Rear shell of a toy robot's controller, 60 mm square to match its lid.

Datum: centre of the back; x right, y up, z to the front.
- Lid: meets the shell at z 12. Four hooks, 4.4 wide, at the left and right walls, y ±15, catch at z 8.4.
- Board: 56.2 × 51.6 × 1.6, top at z 7, locating holes 2.1 at (−8.5, 17) and (26, −10.5). The lid presses on it at (±15.4, −19), (−18, 20) and (15.4, 24).
- Sockets on the board's left edge: 8.4 wide at y −5.8, 8.6 wide at y 6.3.
- Studs enter top and bottom walls from the back at x ±7.5 and ±22.5 and rest at z 7.5: 4.1 across, 2.9 neck, 2.6 high.
- Plugs push and pull with up to 14 N.
- 15,000 a year.

A stud needs a groove 2.75 deep, and a sensible wall is 1.5. So each of the eight grooves gets a housing inside the shell, 6.6 wide and reaching 4 mm in, which leaves 1.25 behind the groove. The housings stand 52 apart, and the board fits between them with 0.2 to spare at each side. The grooves are open at the back and end at z 9.55, so the controller slides on from the front and stops in place.

Eight posts carry the board. Four stand opposite the lid's, so a plug's push goes straight through to the back. Two others end in 1.9 mm pegs for the locating holes.

The openings for the sockets run up to the rim and widen slightly, so that the board can drop in with its sockets fitted, and the mould core pulls straight out. At the board they are 8.9 and 9.1 wide, 0.25 more than the sockets at each side; at the rim they are 9.0 and 9.2. Openings of 8.4 and 8.6, no wider than the sockets, could jam them, as the pegs alone let the board shift 0.1 each way.

ABS shrinks little and evenly, which the lid's fit needs. Only the four hook windows, 5.6 × 1.2, take side cores.

The part in build123d (millimetres):

```python
"""Controller base."""

import math
from functools import cache
from build123d import *

GRID = 15
HALF = GRID / 2
DRAFT = 0.5
SLOPE = math.tan(math.radians(DRAFT))
EDGE_R, EDGE_BREAK = 0.4, 0.2
LEAD_IN = 0.3
GROOVE_D, GROOVE_DEPTH = 4, 2.1      # round channel, and its centre under the face
GROOVE_MOUTH, GROOVE_FLOOR = 3, 2.75  # thin pieces have a flat floor
SEAT = 2.05                 # from the resting stud's centre to the groove's closed end
SOCKET_L = 7.7
CTRL, CTRL_H, BASE_H, CTRL_WALL = 60, 15, 12, 1.5
CTRL_GROOVES = tuple(k * GRID for k in (-1.5, -0.5, 0.5, 1.5))
CTRL_LATCH_Y = 15
CTRL_LATCH_Z = 8.5
CTRL_WINDOW = (5.6, 1.2)
BOARD_T = 1.6
BOARD_TOP = CTRL_H - 0.3 - SOCKET_L
USB_Y, USB_W, USB_H = -5.8, 8.4, 4.4       # mini-B socket
JACK_Y, JACK_W, JACK_H = 6.3, 8.6, 6       # DC jack
PORT_PLAY = 0.25            # at each side of a socket, at the board
POST_D = 2.6
PEG_D = 1.9
CTRL_POSTS = ((-15.4, -19), (15.4, -19), (-18, 20), (15.4, 24))
CTRL_PEGS = ((-8.5, 17), (26, -10.5))
CTRL_RESTS = ((-25.5, 0.3), (3, 12))
Y = Vector(0, 1, 0)
Z = Vector(0, 0, 1)
SIDES = (-1, 1)


def oblong(x0, x1, y0, y1, r=0):
    with BuildSketch() as sk:
        with Locations(((x0 + x1) / 2, (y0 + y1) / 2)):
            RectangleRounded(abs(x1 - x0), abs(y1 - y0), r) if r else Rectangle(abs(x1 - x0), abs(y1 - y0))
    return sk.sketch


def centred(x, y, w, h, r=0):
    return oblong(x - w / 2, x + w / 2, y - h / 2, y + h / 2, r)


def disc(x, y, d):
    with BuildSketch() as sk:
        with Locations((x, y)):
            Circle(d / 2)
    return sk.sketch


def outline(*points):
    with BuildSketch() as sk:
        with BuildLine():
            Polyline(*points, close=True)
        make_face()
    return sk.sketch


def drafted(sketch, start, *ends, angle=DRAFT, on=Plane.XY):
    """The sketch at height start, drawn to each end and narrowing by the angle on the way."""
    with BuildPart() as p:
        for end in ends:
            way = Z if end > start else -Z
            for face in sketch.faces():
                solid = Solid.extrude(Pos(0, 0, start) * face, (0, 0, end - start))
                if angle:
                    solid = solid.draft([f for f in solid.faces() if abs(f.normal_at().Z) < 0.5], Plane((0, 0, start), z_dir=way), angle)
                add(solid)
    return on * p.part


def prism(sketch, start, end, on=Plane.XY):
    return drafted(sketch, start, end, angle=0, on=on)


def turned(*points):
    """A profile of (radius, height) points, revolved about Z."""
    with BuildPart() as p:
        revolve(Plane.XZ * outline(*points), Axis.Z)
    return p.part


def on_face(point, normal, along):
    """Where a groove or tenon sits: its Y points out of the face, its Z along the slide."""
    return Location(Plane(point, normal.cross(along), along))


@cache
def groove(start, end, flat=False, blind=False, past=1, seat=(-SEAT, SEAT)):
    """The undercut groove: parallel over its seat, opening by the draft to a lead-in at each open end."""
    def mouth(t, s, way):
        more = (abs(t - s) - LEAD_IN) * SLOPE
        return [(s, 0), (t - way * LEAD_IN, more), (t, more + LEAD_IN / 2), (t + way * past, more + LEAD_IN / 2)]
    rows = mouth(start, seat[0], -1)[::-1] + ([(end, 0)] if blind else mouth(end, seat[1], 1))
    first, last = rows[0][0], rows[-1][0]
    with BuildPart() as p:
        add(Pos(0, -GROOVE_DEPTH) * turned((0, first), *[(GROOVE_D / 2 + g, t) for t, g in rows], (0, last)))
        lips = [(GROOVE_MOUTH / 2 + g, t) for t, g in rows]
        add(prism(outline(*lips, *[(-x, t) for x, t in lips[::-1]]), -1, GROOVE_DEPTH, Plane.XZ))
        if flat:
            floor = outline(*[(-GROOVE_FLOOR - min(g, 0.1), t) for t, g in rows], (-GRID, last), (-GRID, first))
            add(prism(floor, -GROOVE_D, GROOVE_D, Plane.YZ), mode=Mode.SUBTRACT)
    return p.part


def stopped_groove():
    return groove(-HALF, SEAT, flat=True, blind=True, seat=(SEAT - 2.8, SEAT))


CTRL_OUT, CTRL_IN = CTRL / 2, CTRL / 2 - CTRL_WALL
BOARD_Z = BOARD_TOP - BOARD_T
BASE_GROOVES = [on_face((x, s * CTRL_OUT, HALF), Y * s, Z) for s in SIDES for x in CTRL_GROOVES]


def board_rests(part_floor, top, rests, pegs):
    """Posts under a board; those in pegs reach through it."""
    with BuildPart() as p:
        with Locations(*rests, *pegs):
            add(drafted(disc(0, 0, POST_D + 0.2), part_floor - 0.1, top))
        with Locations(*pegs):
            add(turned((0, top), (PEG_D / 2, top), (PEG_D / 2, top + BOARD_T), (PEG_D / 2 - LEAD_IN, top + BOARD_T + 0.5), (0, top + BOARD_T + 0.5)))
    return p.part


def base_windows(side, past=0.1):
    with BuildPart() as p:
        for y in (-CTRL_LATCH_Y, CTRL_LATCH_Y):
            add(prism(centred(y, CTRL_LATCH_Z - CTRL_WINDOW[1] / 2, *CTRL_WINDOW), side * (CTRL_IN - 0.2), side * (CTRL_OUT + past), Plane.YZ))
    return p.part


def port_openings():
    with BuildPart() as p:
        for y, w, h in ((USB_Y, USB_W, USB_H), (JACK_Y, JACK_W, JACK_H)):
            top = BOARD_TOP + max(h, BASE_H - BOARD_TOP)
            side = outline((y - w / 2 - PORT_PLAY, BOARD_TOP - 0.2), (y + w / 2 + PORT_PLAY, BOARD_TOP - 0.2), (y + w / 2 + 0.3, BASE_H), (y - w / 2 - 0.3, BASE_H))
            add(prism(side, -CTRL_OUT - 1, 0.3 - CTRL_IN, Plane.YZ))
            if top > BASE_H:
                add(prism(oblong(y - w / 2 - 0.3, y + w / 2 + 0.3, BASE_H, top), -CTRL_OUT - 1, 0.3 - CTRL_IN, Plane.YZ))
    return p.part


@cache
def make_controller_base():
    with BuildPart() as p:
        add(drafted(centred(0, 0, CTRL, CTRL, EDGE_R), BASE_H, 0))
        chamfer(p.edges().group_by(Axis.Z)[0], EDGE_BREAK)
        add(drafted(centred(0, 0, 2 * CTRL_IN, 2 * CTRL_IN, 0.6), BASE_H, CTRL_WALL), mode=Mode.SUBTRACT)
        for s in SIDES:
            for x in CTRL_GROOVES:
                add(drafted(oblong(x - 3.3, x + 3.3, s * (CTRL_OUT - 4), s * (CTRL_IN + 0.5)), CTRL_WALL - 0.1, HALF + SEAT + 1.2))
            add(base_windows(s), mode=Mode.SUBTRACT)
        with Locations(*BASE_GROOVES):
            add(stopped_groove(), mode=Mode.SUBTRACT)
        add(board_rests(CTRL_WALL, BOARD_Z, CTRL_POSTS + CTRL_RESTS, CTRL_PEGS))
        add(port_openings(), mode=Mode.SUBTRACT)
    return p.part


result = make_controller_base()
```
